The rear wheels of a 0.85 kg toy dog run free. This hub joins each wheel to its axle and turns in the foot, unlubricated. Each wheel carries about 2.1 N and skids sideways in turns.

Sizes in mm, along the wheel axis from the tyre's middle plane, outward positive:

- Bearing plate of the foot: plastic bore from −3.5 to 8.4, tapering from 6.1 to 5.87.
- Leg: a boss ends at −13.2, with a 3.06 bore behind it down to −20.75.
- Axle: knurled steel pin, 3 × 16, from −20.5 to −4.5.
- Wheel: hexagonal socket from 9 to 18, 4.85 across flats near its mouth and tapering by 0.6° a side. A 2.2 × 8 tapping screw enters from outside, with its head at 20.
- The hub must not slide out of the foot, and must not bind in it.

Two per dog make 400,000 a year.

Running dry against the foot's plastic calls for acetal, and moulding gives journal, hexagon and screw hole in one shot.

The wheel's load acts at 0, inside the plate's bearing. The journal there tapers from 6.0 to 5.76 mm, which keeps 0.1 mm of play along the plate's bore and draws from the mould. The steel axle is pressed 8.5 mm into a 2.92 mm hole and runs in the leg, so the two supports span nearly 29 mm and resist the tilt when the wheel skids.

Behind the plate the hub thickens to about 7.3 mm. That shoulder and the hub's inner end each stop 0.2 mm from their neighbours: the hub is trapped, yet floats freely.

Outside, a hexagon of 4.8 mm with a tapered tip fits the wheel's socket, and the screw holds the wheel on it. The core is hollow from both ends except for a 1.5 mm web, which keeps the walls even.

CAD program (build123d, mm):

```python
"""Idler hub."""

import math
from collections import namedtuple
from build123d import *

CUT = Mode.SUBTRACT
Screw = namedtuple("Screw", "d pilot clear well boss")
SMALL = Screw(2.2, 1.75, 2.4, 4.7, 4.6)
PIN_DRAFT = 0.6
FOOT_FIRST = -3.7
FOOT_FACE = 1.8
FOOT_GAP = 0.6
FOOT_LAYER = FOOT_FACE + FOOT_GAP
PLATE_Z = -2
PLATE_T = 1.5
AXLE = (3, 16)
AXLE_Z = -20.5
WHEEL_JOURNAL, WHEEL_HEX, WHEEL_BOSS, WHEEL_SEAT = 6, 4.8, 9, 18


def tan(angle):
    return math.tan(math.radians(angle))


def polar(r, angle):
    return r * math.cos(math.radians(angle)), r * math.sin(math.radians(angle))


def outline(points, inset=0.0, z=0.0):
    """A closed wire through corners (x, y) or (x, y, radius), moved inward by inset."""
    corners = [Vector(p[0], p[1], z) for p in points]
    count = len(corners)
    hand = math.copysign(1, sum(corners[k - 1].cross(corners[k]).Z for k in range(count)))
    runs = []
    for k, corner in enumerate(corners):
        a, b = (corner - corners[k - 1]).normalized(), (corners[(k + 1) % count] - corner).normalized()
        turn = math.atan2(a.cross(b).Z, a.dot(b))
        inward = Vector(-(a + b).Y, (a + b).X).normalized() * hand
        corner += inward * (inset / math.cos(turn / 2))
        r = max(points[k][2] - inset * hand * math.copysign(1, turn), 0.2) if len(points[k]) > 2 else 0
        leg, bulge = r * abs(math.tan(turn / 2)), r * (1 / math.cos(turn / 2) - 1)
        runs.append((corner - a * leg, corner + (b - a).normalized() * bulge, corner + b * leg) if r else (corner,))
    edges = []
    for k, run in enumerate(runs):
        edges += [Edge.make_three_point_arc(*run)] if len(run) > 1 else []
        edges.append(Edge.make_line(run[-1], runs[(k + 1) % count][0]))
    return Wire(edges)


def hexagon(across, corner=30):
    return [polar(across / math.sqrt(3), corner + 60 * k) for k in range(6)]


def prism(points, z0, z1, draft=1.0, inset=0.0):
    """The outline raised from z0 to z1, narrowing on its way by the draft."""
    if not draft:
        return Solid.extrude(Face(outline(points, inset, z0)), (0, 0, z1 - z0))
    return Solid.make_loft([outline(points, inset, z0), outline(points, inset + abs(z1 - z0) * tan(draft), z1)], ruled=True)


def post(at, d, z0, z1, flare=0.0):
    """A round of diameter d at z0, which widens toward z1 by the flare."""
    plane = Plane((*at, z0), x_dir=(0.8, 0.6, 0), z_dir=(0, 0, z1 - z0))
    length = abs(z1 - z0)
    return Solid.make_cone(d / 2, d / 2 + length * tan(flare), length, plane) if flare else Solid.make_cylinder(d / 2, length, plane)


def cored(at, d, mouth, floor):
    """A hole with the least draft, of diameter d half way down."""
    return post(at, d + abs(floor - mouth) * tan(PIN_DRAFT), mouth, floor, -PIN_DRAFT)


def turned(profile, start=0.0):
    """Corners (r, z) or (r, z, radius), revolved about z."""
    return Rot(0, 0, start) * Solid.revolve(Plane.XZ * Face(outline(profile)), 360, Axis.Z)


FOOT_GEAR_Z = [FOOT_FIRST - k * FOOT_LAYER for k in range(4)]

r, shoulder, gear = WHEEL_JOURNAL / 2, PLATE_Z - PLATE_T - 0.2, FOOT_GEAR_Z[3]
with BuildPart() as hub:
    add(turned([(0, -13), (r + 0.6, -13), (r + 0.75, gear), (r + 0.65, shoulder), (r, shoulder), (r - 0.12, WHEEL_BOSS - 0.2), (0, WHEEL_BOSS - 0.2)]))
    add(prism(hexagon(WHEEL_HEX), WHEEL_BOSS - 1, WHEEL_SEAT, PIN_DRAFT) & post((0, 0), WHEEL_HEX - 0.6, WHEEL_SEAT, WHEEL_BOSS - 2, 30))
    add([post((0, 0), AXLE[0] - 0.08, -14, AXLE_Z + AXLE[1]), cored((0, 0), AXLE[0] - 0.8, -6, 1.5), cored((0, 0), SMALL.pilot, WHEEL_SEAT + 0.5, 3)], mode=CUT)

result = hub.part
```
